- Encloses the bevel drive and lower bearing of one screw jack; four jacks lift a robot's platform.
- Datum: the upright screw's axis, z = 0 at the foot, which stands on a flat base 90 mm wide.
- Base: M6 threads at (33, 33) and (−33, −33) mm. Their screws come down from above.
- Bearing: taper roller cup 47 × 12 mm, underside at z = 6 mm, pressing down with up to 5.5 kN. Below it the screw's end needs 30 mm clear.
- A bevel wheel 62 mm across turns above the bearing.
- Side, toward +x: a pinion carrier, spigot 39.96 mm, centred at z = 45 mm. Its flange seats 42 mm from the axis, with four M5 screws on a 52 mm circle at 45°.
- Top: a cap at z = 78 mm, spigot 67.96 × 6 mm, with M6 screws on the other diagonal.
- 1200 a year.

Bearing cup and cap must share one axis, so their seats are bored in one set-up. At this volume I mill the housing from 6061-T6 square bar and need no casting tool.

The carrier's face lies 42 mm from the axis, which makes an 84 mm square the natural section. The 68 mm bore takes the cap's spigot, clears the bevel wheel by 3 mm and leaves 8 mm of wall at the flats. The corners have room for the screws: the foot screws' 6.6 mm holes run the full height with 9 mm of metal to the bore, and the cap's threads use the other diagonal.

The cup's seat is 46.98 mm, 0.02 mm tight. It rests on a ring between 38 and 47 mm, about 600 mm², so 5.5 kN gives 9 MPa. The 6 mm floor lies on the base and does not bend.

A 40 mm side bore at z = 45 mm takes the carrier.

The model, in CadQuery:

```python
"""Jack housing."""

import math
import cadquery as cq

SHAFT_UP = 45
JACK, JACK_H, JACK_R, JACK_SCREWS, JACK_ROOM = 84, 78, 6, 66, 68
JACK_FLOOR, JACK_DRAIN, CUP_SEAT = 6, 38, 12
THRUST = (20, 47, 15.25)  # taper roller bearing 30204, ISO 355
SEAT_PRESS = 0.02
CARRIER_SPIGOT = 40
CARRIER_PCD = 52
PITCH = {3: 0.5, 4: 0.7, 5: 0.8, 6: 1, 8: 1.25, 10: 1.5}
CLEAR = {3: 3.4, 4: 4.5, 5: 5.5, 6: 6.6, 8: 9, 10: 11}
JACK_THREAD = 13
QUARTERS = [(1, 1), (1, -1), (-1, -1), (-1, 1)]


def tan(degrees):
    return math.tan(math.radians(degrees))


def grid(dx, dy):
    return [(sx * dx / 2, sy * dy / 2) for sx, sy in QUARTERS]


def tap_drill(d):
    return round(d - PITCH[d] + 0.01, 1)


def tapped(d, depth):
    """A blind thread running to -z, with its tap drill's run-out and point."""
    pilot, deep = tap_drill(d) / 2, depth + 3 * PITCH[d]
    return (
        cq.Workplane("XZ")
        .polyline([(0, 0), (0, -deep - pilot / tan(59)), (pilot, -deep), (pilot, -depth), (d / 2, -depth), (d / 2, 0)])
        .close()
        .revolve(360, (0, 0), (0, 1))
    )


FOOT_SCREWS, TOP_SCREWS = (grid(JACK_SCREWS, JACK_SCREWS)[k::2] for k in (0, 1))  # one diagonal holds the jack down, the other its cap

housing = (
    cq.Workplane("XY")
    .rect(JACK, JACK)
    .extrude(JACK_H)
    .edges("|Z")
    .fillet(JACK_R)
    .faces(">Z")
    .workplane()
    .hole(JACK_ROOM, JACK_H - JACK_FLOOR - CUP_SEAT)
    .faces(">Z")
    .workplane()
    .hole(THRUST[1] - SEAT_PRESS, JACK_H - JACK_FLOOR)
    .faces(">Z")
    .workplane()
    .hole(JACK_DRAIN)
    .faces(">Z")
    .edges(cq.selectors.RadiusNthSelector(-1))
    .chamfer(0.5)
)

side = cq.Workplane("YZ", origin=(JACK / 2, 0, SHAFT_UP))
housing = (
    housing.cut(side.circle(CARRIER_SPIGOT / 2).extrude(-JACK / 2))
    .faces(">X")
    .edges(cq.selectors.RadiusNthSelector(-1))
    .chamfer(0.5)
    .cut(side.polarArray(CARRIER_PCD / 2, 45, 360, 4).circle(5 / 2).extrude(-(JACK / 2 - 15)))
)

for x, y in TOP_SCREWS:
    housing = housing.cut(tapped(6, JACK_THREAD).translate((x, y, JACK_H)))
housing = housing.cut(cq.Workplane("XY").pushPoints(FOOT_SCREWS).circle(CLEAR[6] / 2).extrude(JACK_H))

result = housing
```
